This part ties the two posts of a robot's lift together at their feet, so that the mast can be built and aligned on a bench and then set on the machine's frame. From its centre, the posts stand at y = ±125, each foot 40 mm wide and reaching from x = −74 to 46. Each has M12 threads at x = −44, −9 and 26, an 8 mm dowel hole at −26.5 and a 6 mm pin hole at 8.5. Two pads below take M12 screws at x = ±56, y = ±162, and leave room for screw heads under the posts. The drive's gearhead, from x = −47 to 45 and y = ±40, goes in from below. The posts are 908 mm tall and carry rails that must stay parallel. A stop loads the mast with 2,400 N m, up to 9.3 kN at a pad screw. 300 a year.

Parallel rails depend on this plate being flat. An error of 0.02 mm across a post's 120 mm foot grows to 0.15 mm at the top, so both faces are ground after laser cutting.

The plate is mild steel, 146 × 352 × 19 mm. A pad screw pulls 17 mm outside the post's flank. Over half the plate's length that gives 9,300 × 17 / (73 × 19² / 6) = 36 N/mm², which leaves the plate stiff as well as strong.

The posts are screwed from below, three M12 each, with the full 19 mm under the heads. An 8 mm dowel places each post and a 6 mm diamond pin only sets its angle, so the holes can be reamed apart from the posts'. Both are blind, from the top.

A window of 104 × 160 mm lets the gearhead through, with at least 5 mm to spare. The plate is blackened, since paint would spoil the ground faces.

CAD program (CadQuery, mm):

```python
"""Mast plate. x runs from the lift column's axis, so the plate's centre lies at x = 217, y = 0; z = 0 is its underside."""

from math import radians, tan
import cadquery as cq

CLEARANCE = {12: 13.5}
DRILL_POINT = 118

HUB_PIN = 6
COLUMN = 180
SADDLE_SEAT = 13
RAIL_Y = 125
GUIDE_H = 40
POST_X = COLUMN / 2 + SADDLE_SEAT + GUIDE_H
POST_BOLTS = (30, 65, 100)
POST_DOWEL_X = 47.5
POST_PIN_X = 82.5
POST_DOWEL = 8
MAST_X, MAST_L, MAST_W, MAST_T, MAST_BOLTS, MAST_WINDOW = 217, 146, 352, 19, (112, 324), (104, 160)  # the plate that both posts stand on


def both(size):
    return -size / 2, size / 2


def grid(xs, ys):
    return [(x, y) for x in xs for y in ys]


def reamed(places, d, depth):
    """Blind holes from the plate's top. depth: of the full diameter."""
    point = d / 2 / tan(radians(DRILL_POINT / 2))
    tool = (
        cq.Workplane("XZ")
        .polyline([(0, 0), (d / 2, 0), (d / 2, -depth), (0, -depth - point)])
        .close()
        .revolve(360, (0, 0, 0), (0, 1, 0))
    )
    return [tool.translate((x, y, MAST_T)) for x, y in places]


# The gearhead ends just above its window.
window = (
    cq.Workplane("XY", origin=(MAST_X, 0, 0))
    .box(*MAST_WINDOW, MAST_T, centered=(True, True, False))
    .edges("|Z")
    .fillet(10)
)

mast_bolt_places = grid([MAST_X + x for x in both(MAST_BOLTS[0])], both(MAST_BOLTS[1]))
post_bolt_places = grid([POST_X + x for x in POST_BOLTS], both(2 * RAIL_Y))

piece = (
    cq.Workplane("XY", origin=(MAST_X, 0, 0))
    .box(MAST_L, MAST_W, MAST_T, centered=(True, True, False))
    .edges("|Z")
    .fillet(6)
    .cut(window)
    .faces(">Z")
    .workplane(origin=(0, 0, MAST_T))
    .pushPoints(mast_bolt_places + post_bolt_places)
    .hole(CLEARANCE[12])
)

# A dowel places each post on the mast plate; a diamond pin behind it only sets its angle.
dowels = reamed(grid([POST_X + POST_DOWEL_X], both(2 * RAIL_Y)), POST_DOWEL, 13)
pins = reamed(grid([POST_X + POST_PIN_X], both(2 * RAIL_Y)), HUB_PIN, 1.5 * HUB_PIN + 1)
for tool in dowels + pins:
    piece = piece.cut(tool)

result = piece
```
